- Last piece of a rover's arm: joins the wrist joint to any tool with an ISO 9409-1-50-4-M6 face.
- Wrist side (datum is the joint's face): a 63.96 mm spigot enters the flange by 9.5 mm. It has six radial M3 threads, 5 mm in, every 60° from 30°.
- Tool side, 34.3 mm from the datum: 63 mm across, four M6 on a 50 mm circle at 45°, a 31.5 H7 recess, and a 6 mm dowel hole on the same circle at 0°.
- A 4 mm cable comes out of the joint's centre and ends in a panel socket with an M8 thread 10 mm long and a flat 11 mm collar, which must face sideways, opposite the dowel.
- Load: 5 kg, and pushes of 120 N at 156 mm beyond the tool face.
- Dust and showers; 3 a year.

A push at the tool puts 120 N × 0.156 m = 19 N m on the face, little for four M6 screws in aluminium. Room for the cable decides the shape instead.

I turn it from 6061. The first 24 mm are 74 mm across, which leaves a 5 mm wall round the 64 mm socket for countersunk M3 heads. The rest steps down to the standard's 63 mm.

Behind the socket a 32 mm bore gives the cable room to turn. The panel socket's 8 mm hole enters it from the side, 16.5 mm from the joint's face, through 20.5 mm of wall. A 4.3 mm web with a 20 mm hole separates this room from the 6 mm deep tool recess.

On the bare round side the panel socket's flat collar would stand 0.4 mm off at two edges and let showers in. So the socket's hole has a flat round its mouth, 12 mm across and 0.5 mm deep. The collar lies on it all round, with a little sealant under it.

The M6 threads are 10 mm deep, and their pilot holes end well short of the joint's socket.

CAD program (CadQuery, mm):

```python
"""Tool flange."""

import cadquery as cq

SUNK_HEAD = 2.24  # ISO 10642, in diameters
LEAD_IN = 0.5
FLANGE_OUT = 82.3
TOOL_D, TOOL_PCD, TOOL_RECESS, TOOL_DOWEL = 63, 50, 31.5, 6  # ISO 9409-1-50-4-M6

BRANCH, BRANCH_UP = 74, 48
BORE, DEPTH = 64, 10
SCREW, SCREW_CLEAR = 3, 3.4
TOOL_FACE = FLANGE_OUT - BRANCH_UP
SOCKET_SEAT = (12, 0.5)  # flat under the panel socket's collar: diameter and depth

# The half section, with the tube socket open at z = 0
flange = (
    cq.Workplane("XZ")
    .polyline([
        (BORE / 2 + LEAD_IN, 0),
        (BRANCH / 2, 0),
        (BRANCH / 2, -23),
        (BRANCH / 2 - 1, -24),
        (TOOL_D / 2, -24),
        (TOOL_D / 2, 1 - TOOL_FACE),
        (TOOL_D / 2 - 1, -TOOL_FACE),
        (TOOL_RECESS / 2 + LEAD_IN, -TOOL_FACE),
        (TOOL_RECESS / 2, LEAD_IN - TOOL_FACE),
        (TOOL_RECESS / 2, 6 - TOOL_FACE),
        (10, 6 - TOOL_FACE),
        (10, -24),
        (16, -24),
        (16, -DEPTH),
        (BORE / 2, -DEPTH),
        (BORE / 2, -LEAD_IN),
    ])
    .close()
    .revolve(360, (0, 0, 0), (0, 1, 0))
)

# Six radial screws hold a spigot in its socket, whose face is z = 0.
seat = BRANCH / 2 - 0.2
head = SUNK_HEAD * SCREW
sink = (
    cq.Workplane("XY", origin=(0, 0, -DEPTH / 2))
    .polyline([
        (BORE / 2 - 1.2, 0),
        (BORE / 2 - 1.2, SCREW_CLEAR / 2),
        (seat - (head - SCREW_CLEAR) / 2, SCREW_CLEAR / 2),
        (seat + 1, head / 2 + 1),
        (seat + 1, 0),
    ])
    .close()
    .revolve(360, (0, 0, 0), (1, 0, 0))
)
for k in range(6):
    flange = flange.cut(sink.rotate((0, 0, 0), (0, 0, 1), 30 + 60 * k))

# A blind M6 thread, with its pilot hole three pitches deeper
tap = (
    cq.Workplane("XZ", origin=(TOOL_PCD / 2, 0, -TOOL_FACE))
    .polyline([(0, 0), (3, 0), (3, 10), (2.5, 10), (2.5, 13), (0, 14.5)])
    .close()
    .revolve(360, (0, 0, 0), (0, 1, 0))
)
for k in range(4):
    flange = flange.cut(tap.rotate((0, 0, 0), (0, 0, 1), 45 + 90 * k))

dowel = (
    cq.Workplane("XY", origin=(TOOL_PCD / 2, 0, -TOOL_FACE))
    .circle(TOOL_DOWEL / 2)
    .extrude(8)
)
flange = flange.cut(dowel)

tool_socket = cq.Workplane("YZ", origin=(SOCKET_SEAT[1] - BRANCH / 2, 0, -16.5))
flange = flange.cut(tool_socket.circle(SOCKET_SEAT[0] / 2).extrude(-1))  # the collar seals on this flat
flange = flange.cut(tool_socket.circle(4).extrude(BRANCH / 2 - 14))

result = flange
```
